The cap closes the top of a trailer jack's housing and holds down the lifting screw, whose thrust pushes it upward.
- Thrust: 13.3 kN, through a flat hardened washer 40 mm across. The washer's top face is the datum.
- Housing tube: 57.15 mm outside, 51.75 mm bore. Its end is faced to a cone that falls outward at 13°, and the bore's edge lies 1 mm below the datum.
- The screw's journal, 14.97 mm in diameter, turns in the middle of the cap.
- An O-ring, 15 × 2 mm, must keep rain and dust out along the journal.
- A loose washer, 28 mm across, lies on top under the crank.
- 100,000 a year, used outdoors.

Since the thrust tries to bend the cap and lift it off, I use 5 mm S355 welded all round. It is blanked, pressed and pierced, and measures 59.5 mm across.

The rim slopes at 13° to match the tube, which centres the cap. It overhangs by 1.2 mm, to make a corner for the weld. The underside stays flat over 40.3 mm, just enough for the washer.

Bore and gland are cut in one set-up, so they run true to each other. The bore is 15.3 mm, 0.33 mm over the journal. The gland is 18.3 mm across and 2.6 mm deep, open at the top; it squeezes the 2 mm cord to 1.67 mm, about a sixth.

Stress at the bore is estimated at 230 to 370 MPa against a yield of 355, so the cap needs a proof test.

CAD program (CadQuery, mm):

```python
"""Cap."""

from math import cos, radians, sin, tan
import cadquery as cq

CAP_D, CAP_T, CAP_EDGE = 59.5, 5, 0.8
CAP_FLAT, CAP_SLOPE, CAP_BLEND = 43, 13, 12  # on the underside: the diameter where flat and slope would meet without the blend, the slope in degrees, and the blend's radius
CAP_HOLE, GLAND_D, GLAND_DEPTH, GLAND_EDGE = 15.3, 18.3, 2.6, 0.3  # the journal's bore, and the seal's gland at its top

slope = radians(CAP_SLOPE)
blend_x = CAP_FLAT / 2 - CAP_BLEND * tan(slope / 2)
rim_z = -(CAP_D - CAP_FLAT) / 2 * tan(slope)  # the underside's height at the rim


def blend_point(rise, angle):
    """A point of the crown's blend, raised square to its face by rise."""
    radius = CAP_BLEND + rise
    return (blend_x + radius * sin(angle), radius * cos(angle) - CAP_BLEND)


cap = (
    cq.Workplane("XZ")
    .moveTo(0, 0)
    .lineTo(blend_x, 0)
    .threePointArc(blend_point(0, slope / 2), blend_point(0, slope))
    .lineTo(CAP_D / 2, rim_z)
    .lineTo(CAP_D / 2, rim_z + CAP_T / cos(slope))
    .lineTo(*blend_point(CAP_T, slope))
    .threePointArc(blend_point(CAP_T, slope / 2), (blend_x, CAP_T))
    .lineTo(0, CAP_T)
    .close()
    .revolve(360, (0, 0, 0), (0, 1, 0))
)
cap = cap.edges(cq.selectors.RadiusNthSelector(-1)).edges(">Z").fillet(CAP_EDGE)
cap = cap.faces(">Z").workplane(origin=(0, 0, 0)).cboreHole(CAP_HOLE, GLAND_D, GLAND_DEPTH)
cap = cap.faces(">Z").edges(cq.selectors.RadiusNthSelector(0)).chamfer(GLAND_EDGE)

result = cap
```
